Near the output of a small servo, one wheel passes high torque to a coaxial pinion in very little room. Heights are from the wheel's underside, in mm.

1. Driver at 6.45 centres: 10 teeth, module 0.3, 20°, shift +0.45, tip diameter 3.76, teeth from -0.35 to 2.55.
2. Reduction 3.1 to 3.3.
3. The coaxial pinion's toothed stub enters from below: 4.83 diameter, +0/-0.008, reaching to 2.6.
4. The output shaft's hub, 6.6 diameter, stands 8.5 from the wheel's axis and passes its full height.
5. Other gears turn below -0.35. A fixed thrust face lies at 2.65.
6. Stall torque 173 mN m, reversing; greased.
7. Light; 50,000 a year.

The output hub limits the diameter: 8.5 - 3.3 = 5.2 radius. With 32 teeth for a 3.2 reduction, the tip is held to 10.16, which passes the hub with 0.12 to spare.

The driver pushes with about 37 N, so the wheel uses nearly all the height it is given. A face of 2.5 brings the load to 37 / (2.5 x 0.3) = 49 MPa before the tooth-form factor, an estimated 165 MPa at the root, which 7075 takes at stall. It stays 0.1 below the stub's end, so the pinion meets the thrust face and the wheel does not rub.

A shift of +0.09 gives full teeth on these slightly spread centres.

The 4.8 bore takes the stub with 0.022 to 0.03 of press, and both mouths are chamfered by 0.15. Turning and hobbing from bar suit a plain disc; hard anodising gives the flanks their wear skin.

CAD program (CadQuery, mm):

```python
"""Third wheel."""

from math import acos, atan, cos, hypot, pi, radians, sin, tan
import cadquery as cq


class Gear:
    def __init__(self, module, teeth, shift, backlash, tip_d):
        self.module = module
        self.teeth = teeth
        self.shift = shift
        self.backlash = backlash
        self.tip_d = tip_d

    @property
    def pitch_r(self):
        return self.module * self.teeth / 2

    @property
    def tip_r(self):
        return self.tip_d / 2

    @property
    def root_r(self):
        return self.pitch_r + self.module * (self.shift - DEDENDUM)


WHEEL_3 = Gear(0.3, 32, 0.09, 0.04, 10.16)
PRESSURE_ANGLE, DEDENDUM, HOB_TIP_R = 20, 1.25, 0.38  # ISO 53 rack, in modules
GEAR_CHAMFER = 0.15
WHEEL_3_H = 2.5
STUB_3_D = 4.8


def polar(r, angle):
    return r * cos(angle), r * sin(angle)


def tooth_flank(gear):
    """(radius, half angle) up one side of a tooth: the fillet that the hob's round tip leaves, then the involute."""
    alpha, pitch_r, corner = radians(PRESSURE_ANGLE), gear.pitch_r, HOB_TIP_R * gear.module
    thickness = gear.module * (pi / 2 + 2 * gear.shift * tan(alpha)) - gear.backlash
    corner_depth = pitch_r - gear.root_r - corner
    corner_aside = thickness / 2 + corner_depth * tan(alpha) + corner / cos(alpha)
    flank = []
    for slope in (pi / 2 - (pi / 2 - alpha) * share for share in (0, 0.35, 0.6, 0.8, 1)):
        depth = corner_depth + corner * sin(slope)
        ahead = depth / tan(slope)
        flank.append((hypot(ahead, pitch_r - depth), (corner_aside - corner * cos(slope) + ahead) / pitch_r - atan(ahead / (pitch_r - depth))))
    foot_r = flank[-1][0]
    for r in (foot_r + (gear.tip_r - foot_r) * k / 5 for k in range(1, 6)):
        at_r = acos(pitch_r * cos(alpha) / r)
        flank.append((r, thickness / (2 * pitch_r) + (tan(alpha) - alpha) - (tan(at_r) - at_r)))
    return flank


def tooth_outline(gear):
    """Hobbed teeth, the first on +X."""
    flank, step = tooth_flank(gear), 2 * pi / gear.teeth
    outline = cq.Workplane("XY").moveTo(*polar(flank[0][0], -flank[0][1]))
    for a in (tooth * step for tooth in range(gear.teeth)):
        rising = [polar(r, a - half) for r, half in flank]
        falling = [polar(r, a + half) for r, half in reversed(flank)]
        outline = (
            outline.spline(rising[1:], includeCurrent=True)
            .threePointArc(polar(gear.tip_r, a), falling[0])
            .spline(falling[1:], includeCurrent=True)
            .threePointArc(polar(gear.root_r, a + step / 2), polar(gear.root_r, a + step - flank[0][1]))
        )
    return outline.close()


gear = WHEEL_3
width = WHEEL_3_H
bore = STUB_3_D

disc = tooth_outline(gear).extrude(width).faces(">Z").workplane(origin=(0, 0, 0)).hole(bore)
mouths = disc.edges().filter(lambda e: e.IsClosed())

result = mouths.chamfer(GEAR_CHAMFER)
```
